A patrol robot follows a magnetic strip with a sensor bar under its nose. Something must take the knocks from kerbs and floor before the sensor does, without disturbing its reading.

Datum: the middle one of three M5 threads on the upright front face of the frame.
- The other two threads are 150 mm to each side.
- The sensor is 320 mm wide and lies from 5 to 41 mm behind the face. Its underside is 40 mm below the datum and reads downward.
- The frame backs the part down to 21 mm below the datum.
- The floor is 105 mm below, and 50 mm of it must stay clear.
- The frame's nose plate begins 22 mm above.
- Loads: 815 N rearward from a kerb at full drive; 300 N upward if the robot nods.
- Outdoors, wet.
- 150 a year.

The sensor has to read through whatever shields it, which rules out ordinary steel. I take 5052 aluminium sheet, which is non-magnetic, bends well and stands the weather.

One bend makes an angle 338 mm wide, so it covers the 320 mm sensor. The upright leg is screwed to the frame through three 5.5 mm holes. The sole runs back 43 mm behind the mounting face, just past the sensor's rear edge. It passes about 3 mm under the sensor, and its underside is 46 mm below the datum, so 59 mm stays clear of the floor.

The sheet is 3.04 mm thick. A kerb at the sole's height pushes 23.5 mm below the frame's support: 815 × 23.5 / 520 mm³ = 37 MPa, far under yield. With 300 N upward at the sole's rear edge, spread over the width, it bends by about 0.4 mm. A bend closed by 1°, which is common from a press brake, lifts the sole by another 0.7 mm at the sensor's rear edge. Together they would use up a gap of 1 mm, and the sole could strike the sensor. Of the 3 mm gap they leave almost 2 mm.

CAD program (FreeCAD, mm):

```python
"""Nose skid. The bar under the nose: it meets kerb and floor in place of the guide sensor, which reads through the aluminium.

The origin lies on the floor, 237 mm behind the datum and 105 mm below it; -y points forward and z up.
"""

import math

import FreeCAD as App
import Part
from FreeCAD import Vector

GAUGE_11 = 3.04
BEND_RADIUS = {GAUGE_11: 4}
CLEAR = {5: 5.5}  # ISO 273 medium
BAR_W, BAR_Y, BAR_Z = 338, -240, 59  # BAR_Z: the sole's underside, which leaves 3 under the sensor for bending and bend error
SKID_SCREW_Z = 105

FORWARD = Vector(0, -1, 0)
SKID_SCREWS = [Vector(x, BAR_Y, SKID_SCREW_Z) for x in (-150, 0, 150)]

inner = BEND_RADIUS[GAUGE_11]
outer = inner + GAUGE_11
top = SKID_SCREW_Z + 9
back = BAR_Y + 46
bend_y, bend_z = BAR_Y + outer, BAR_Z + outer  # centre of the bend


def point(y, z):
    """A point of the section, at the left end of the bar."""
    return Vector(-BAR_W / 2, y, z)


def bend(r):
    """The quarter arc of radius r around the centre of the bend, from the upright to the sole."""
    m = r * math.sqrt(0.5)
    return Part.Arc(point(bend_y - r, bend_z), point(bend_y - m, bend_z - m), point(bend_y, bend_z - r)).toShape()


section = Part.Wire([
    Part.makeLine(point(BAR_Y, top), point(BAR_Y, bend_z)),
    bend(outer),
    Part.makeLine(point(bend_y, BAR_Z), point(back, BAR_Z)),
    Part.makeLine(point(back, BAR_Z), point(back, BAR_Z + GAUGE_11)),
    Part.makeLine(point(back, BAR_Z + GAUGE_11), point(bend_y, BAR_Z + GAUGE_11)),
    bend(inner),
    Part.makeLine(point(BAR_Y + GAUGE_11, bend_z), point(BAR_Y + GAUGE_11, top)),
    Part.makeLine(point(BAR_Y + GAUGE_11, top), point(BAR_Y, top)),
])
skid = Part.Face(section).extrude(Vector(BAR_W, 0, 0))

for place in SKID_SCREWS:
    # 1 mm beyond the sheet on each side
    skid = skid.cut(Part.makeCylinder(CLEAR[5] / 2, GAUGE_11 + 2, place - FORWARD * (GAUGE_11 + 1), FORWARD))

result = skid
Part.show(result)
```
